A removable water tank slides up to a wall inside a cleaning robot. This fitting carries water through the wall, from the tank's valve to a pump hose, and the tank must plug on to it without any action by the owner.

Datum: the pump side of the wall, on the hole's axis; z toward the tank.

- The wall is ABS, 2.3 mm thick, with a plain 6.0 mm hole.
- The tank's silicone valve has a 3.7 mm bore, from z = 3 to 11 when the tank is home. A slit shuts it when the tank is off, and the fitting must open that slit.
- The hose is silicone, 3.1 mm inside and 5 mm outside. The pump is screwed down, and its nipple ends at z = -7.8.

Pressure is a few centimetres of water. The tank goes on and off daily, and the water may hold a little detergent. The fitting goes in from the pump side by hand and must stay put when the tank is pulled. Annual need: 60,000.

Acetal suits a press fit that stays wet, and it slides easily in silicone. The fitting is one turned shape, 19.5 mm long, moulded with a core from each end. It only gets thinner away from its flange, so the mould parts there and needs no slides.

A 9 mm flange stops against the pump side of the wall and takes the pull of the tank. The neck is 6.06 mm thick for its first 1 mm in the 6.0 mm hole, so it seals by a light press. That goes in at about 40 N (11 MPa on 19 mm², with a friction of 0.2); over the wall's whole 2.3 mm it would take some 95 N, and a thumb gives about 100 N. The rest of the neck is 5.9 mm thick, with a short ramp between, and ends flush with the wall, so that the valve does not push on it.

There is no barb behind the wall, because it would not go in by hand. At 6.48 mm it would be a solid ring, 0.48 mm or 8% too big for the hole. At 45 MPa, where the ABS yields, 0.35 mm of contact would press outward with π × 6 × 0.35 × 45 = 300 N. A ramp of 44 degrees, with the same friction, would make that a push of some 430 N. Instead, the press holds the fitting when the tank is pushed on, and the pump's nipple backs it, 0.3 mm behind the hose end at z = -7.5.

On the tank side a spigot tapers from 4.0 to 3.8 mm, then to a 2.8 mm tip that finds the valve. It fills the 3.7 mm bore with slight interference. The tip ends at z = 12, so that it passes right through the valve and pushes the slit open. If it ended at z = 10, 1 mm short of the valve's inner end, a slit at that end would stay shut and the pump might get no water. The hose end tapers from 3.6 to 3.2 mm and grips by stretching the silicone. The bore is at least 1.6 mm.

The part in build123d (millimetres):

```python
"""Water coupling. Stands in the wall of the tank's bay, held by its flange and a light press; +z enters the tank's valve."""

from build123d import *

def poly(*corners):
    """A polygon; a third number rounds that corner."""
    with BuildSketch() as s:
        Polygon(*[c[:2] for c in corners], align=None)
        for x, y, r in (c for c in corners if len(c) == 3):
            fillet(s.vertices().sort_by_distance((x, y, 0))[0], r)
    return s.sketch


def turned(*profile, at=(0, 0)):
    """A solid of revolution about z from corners (r, z) or (r, z, radius)."""
    return Solid.revolve(poly(*profile).face().moved(Plane.XZ.location), 360, Axis.Z).moved(Pos(*at))


with BuildPart() as p:
    # Only the neck's first 1 mm presses in the wall's hole
    add(turned((1, 12), (1.4, 12), (1.9, 10.6), (2, 2.3), (2.95, 2.3), (2.95, 1.3), (3.03, 1), (3.03, 0), (4.5, 0), (4.5, -1.4), (1.8, -1.4), (1.6, -7.5), (0.9, -7.5), (0.8, 0)))

result = p.part
```
